Design the hollow shaft of a robot joint's motor. Positions are in mm behind the front bearing shield's face; minus is ahead of it.

| Neighbour | From, to |
|---|---|
| Gear's wave generator, bore 16 | -10 to -0.5 |
| Bearing 17 x 26 x 5 | 1 to 6 |
| Magnet rotor, bore 40 | 8.5 to 30.5 |
| Bearing 17 x 26 x 5 | 34.5 to 39.5 |
| Hardened washer, bore 16.1 | 39.8 to 41 |
| Brake hub, thread M16 x 0.5 | 41 to 46.7 |
| Encoder ring, bore 15 | from 46.7 |

1. A cable tube, 11.96 across, turns slowly inside. Its tail runs in a bush 13 across and 6 long at the shaft's rear end.
2. The stator's bore is 51 mm.
3. Up to 2.4 N m, 2,500 rpm, and 760 N of spring thrust on the washer.
4. 80 a year.

Every neighbour sits on one axis, so this is a lathe part with as few chuckings as possible. The front is turned first; then the shaft is held on its drum for the tail, thread and bush seat.

Aluminium keeps down the inertia, which the gear multiplies. 7075-T6 is strong enough for the thinnest place that carries torque, the thread over the bush: about 1.2 mm of wall, where 2.4 N m makes some 7 MPa of shear.

The bore is 12.5 mm, 0.27 mm clear of the tube all round. The wave generator is pressed on a 16.05 mm seat. Both bearings sit on 17.01 mm journals against shoulders.

A drum 39.96 mm across carries the rotor, with 0.02 mm all round for adhesive, and a 1.5 mm collar behind sets its place.

The rear journal runs 0.3 mm past its bearing. Its end is the ledge for the washer, so the spring's thrust goes into the shaft and not through the bearing. A 14.97 mm pilot at the tail centres the encoder ring.

CAD program (CadQuery, mm):

```python
"""Large rotor shaft. Z is 0 at the bearing shield's face and points ahead, so the brief's positions have the opposite sign here."""

import math
import cadquery as cq

CAN_FLOOR = 3.5
SHAFT_BORE = 12.5
SHAFT_END = 16
ROTOR_BEARING = (17, 26, 5)
TUBE_BUSH = (13, 6)
STAR_T = 2
STAR_AT = 3
CLUTCH_GAP = 1.4
CLUTCH_FLANGE = (36, 1.5)
THRUST_WASHER = (22, 1.2)
PRESSURE_T = 0.8
CLUTCH_L = STAR_T + PRESSURE_T + CLUTCH_GAP + CLUTCH_FLANGE[1]
ENCODER_T = 1.4
ENCODER_PILOT = 15
SLIP = 0.04
TIGHT = 0.011
CAM_TIGHT = 0.05

# J1, J3
depth, ring = 28, 12
bearing, plate_t = (50, 80, 13), 3.5
spline_w, cup_l, shield_t = 10, 22, 4
stack, coil, rotor_bore = 18, 5, 40

# The levels of the joint's faces along the axis. The seam is at 0, the output above it.
rim = depth - ring
nose = rim - 0.5 - plate_t
under = nose - bearing[2]
cup = under - 3
spline = cup - cup_l
shield = spline - spline_w
back = shield - shield_t - 2
stack_top = back + 0.5 - coil
stack_end = stack_top - stack
floor = stack_end - coil - 1
star = floor - CAN_FLOOR - STAR_AT
tail = star - CLUTCH_L
tip = tail - ENCODER_T + 0.1


def chamfered(points):
    """A closed outline; a third number on a corner is its chamfer."""
    out = []
    for before, corner, after in zip(points[-1:] + points, points, points[1:] + points[:1]):
        for other in (before, after) if len(corner) > 2 else ():
            t = corner[2] / math.dist(corner[:2], other[:2])
            out.append((corner[0] + (other[0] - corner[0]) * t, corner[1] + (other[1] - corner[1]) * t))
        out += [corner] * (len(corner) == 2)
    return out


# The wave generator is pressed on, the rotor bonded; the tail is threaded for the clutch hub, and ends in the encoder ring's pilot.
bore, cam, tail_r = SHAFT_BORE / 2, (SHAFT_END + CAM_TIGHT) / 2, SHAFT_END / 2
journal, drum_r = (ROTOR_BEARING[0] + TIGHT) / 2, (rotor_bore - SLIP) / 2
front, shoulder, seat = shield - 1 - ROTOR_BEARING[2], star + THRUST_WASHER[1], TUBE_BUSH[0] / 2
pilot = (ENCODER_PILOT - 0.03) / 2

# (radius, z) corners
corners = [
    (seat, tip, 0.3), (pilot, tip, 0.3), (pilot, tail), (tail_r, tail + 0.5), (tail_r, shoulder), (journal, shoulder),
    (journal, floor), (journal + 1.2, floor), (journal + 1.2, stack_end - 3.5),
    (drum_r + 1.5, stack_end - 3.5), (drum_r + 1.5, stack_end - 2), (drum_r, stack_end - 2),
    (drum_r, stack_top + 2, 0.5), (journal + 1.2, stack_top + 2),
    (journal + 1.2, front), (journal, front), (journal, shield + 0.5), (cam, shield + 0.5),
    (cam, spline, 0.3), (bore, spline),
    (bore, tip + TUBE_BUSH[1]), (seat, tip + TUBE_BUSH[1]),
]

# From the face of the shield.
result = (
    cq.Workplane("XZ", origin=(0, 0, -shield))
    .polyline(chamfered(corners))
    .close()
    .revolve(360, (0, 0, 0), (0, 1, 0))
)
```
